Thin fibreboard wheels wobble if only their bore holds them. This piece fixes such a wheel squarely to a toy car's axle. Three are used per car, so 600 a year.

Take the axle's shoulder as datum, measuring outward:

- The shoulder steps from 3 to 2 mm; the 2 mm end is knurled to about 2.15 mm.
- The wheel's flat inner face must sit at 5 mm. It is bare board, and slots begin at radius 10 mm.
- Just inside the datum is a fixed bearing flange, 8 mm across, with a mouth 3.9 mm wide. The piece runs against it when the car drifts sideways.
- It passes up to 6.8 mN·m between axle and wheel.
- Use is dry, at 5 to 35 °C, save for a drop of light oil in the bearing, which can creep onto the piece.

Glue decides the material. ABS bonds well to bare board and turns easily, while a slippery plastic such as acetal would let the wheel go. Some oils crack ABS that is under tension, as it is over the knurl, so the bearing must get a light oil that its maker declares safe for ABS.

The length is 5 mm, so pressing the hub home on the shoulder also places the wheel. A flange 14 mm across and 1.5 mm thick gives the wheel a broad glued seat and ends 3 mm short of the slots.

The rest is a 5 mm neck. Its end is wider than the bearing's 3.9 mm mouth, so it rubs on a full ring of the flange and cannot enter the bore, yet the rubbing radius stays small.

The bore is 1.98 mm, under 1% tight on the plain 2 mm rod. The knurl's crests do the gripping, which limits the hoop stress in the neck. A 0.3 mm countersink at the neck end guides the axle in and leaves a ring to seat on the 3 mm shoulder.

The model, in CadQuery:

```python
"""Wheel hub. Stops on the axle's shoulder and keeps the thin wheel square and fast; at the car's fourth wheel, the drive pulley does this work.

It stands on its flange: z = 0 is the wheel's inner face, and z runs inward to the axle's shoulder at z = 5.
"""

import cadquery as cq

IN = 25.4
WHEEL_Y = 73  # inner face, from the car's middle
SHOULDER_Y = 68  # hubs and pulley are pressed home against these shoulders
HUB_BORE = 5 / 64 * IN  # every pressed plastic bore: under 1% tight on the rod, so that the knurl's crests do the gripping
HUB_D = 5  # its end runs against the fixed bearing flange
HUB_L = WHEEL_Y - SHOULDER_Y
HUB_FLANGE_D, HUB_FLANGE_T = 14, 1.5  # glued to the wheel's bare inner face
LEAD_IN = 0.3

hub = (
    cq.Workplane("XY")
    .circle(HUB_FLANGE_D / 2)
    .extrude(HUB_FLANGE_T)
    .faces(">Z")
    .workplane()
    .circle(HUB_D / 2)
    .extrude(HUB_L - HUB_FLANGE_T)
    .faces(">Z")
    .workplane()
    .cskHole(HUB_BORE, HUB_BORE + 2 * LEAD_IN, 90)
)

result = hub
```
